This piece lets a roller arm's side plate swing on a fixed 8 mm stainless pin in sea water, without grease, and keeps a torsion spring in place beside the plate. The aluminium plate is 10 mm thick with a 12 mm reamed hole. Its inner face lies 32.5 mm from the arm's middle, where a second, mirrored set comes from the other side. Its outer face is 1.5 mm short of the pocket wall, which must not rub on it. The spring's coil is 21 mm inside, 29 outside and 27.2 mm long when fitted. Pivot load is up to 400 N, and the arm swings through less than 60°. Spring and plate go in as one unit. Yearly need: 72.

One turned acetal piece does three jobs: bearing, spring arbor and spacer. Acetal runs wet on stainless steel without grease and keeps the steel pin apart from the aluminium plate.

The spigot is 12.06 mm for a press fit in the 12 mm hole. It is 11 mm long, so it stands 1 mm proud and meets the pocket wall before the plate can.

Inside the plate the body is 19.5 mm in diameter, 1.5 mm under the coil's bore, so the spring can tighten as it winds. It is 27.7 mm long, and a 25 mm flange, 1.5 thick, traps the coil once the bush is pressed in. The flange ends 3.3 mm short of the arm's middle, clear of its opposite number.

The 8.2 mm bore leaves room for swelling in water and has a 0.7 mm lead-in at both ends. The load enters through the plate, at one end of the bush, so only the 10 mm inside the plate are counted: the pressure on the pin is 400 / (8 × 10) = 5 MPa, which acetal bears in a slow swing.

The model, in build123d:

```python
"""Spring bush. The link's bearing and the spring's arbor: pressed into the link below z = 0, it keeps the spring on."""

from build123d import *

BUSH_FLANGE_T = 1
LINK_T = 10
SLEEVE_SEAT_D, SLEEVE_TIGHT, SLEEVE_BORE, SLEEVE_LEAD_IN = 12, 0.06, 8.2, 0.7  # the spring bush
SLEEVE_D, SLEEVE_COIL_L, SLEEVE_FLANGE_D, SLEEVE_FLANGE_T = 19.5, 27.7, 25, 1.5


def turned(*outline):
    """Revolves an outline of (diameter, z) into the part that is being built."""
    with BuildSketch(Plane.XZ) as section:
        Polygon(*[(d / 2, z) for d, z in outline], align=None)
    revolve(section.sketch, Axis.Z)


seat, low, high, mouth = SLEEVE_SEAT_D + SLEEVE_TIGHT, -LINK_T - BUSH_FLANGE_T, SLEEVE_COIL_L + SLEEVE_FLANGE_T, SLEEVE_BORE + 2 * SLEEVE_LEAD_IN
with BuildPart() as bush:
    turned((mouth, low), (seat - 0.6, low), (seat, low + 0.8), (seat, 0), (SLEEVE_D, 0), (SLEEVE_D, SLEEVE_COIL_L), (SLEEVE_FLANGE_D, SLEEVE_COIL_L), (SLEEVE_FLANGE_D, high),
           (mouth, high), (SLEEVE_BORE, high - SLEEVE_LEAD_IN), (SLEEVE_BORE, low + SLEEVE_LEAD_IN))

result = bush.part
```
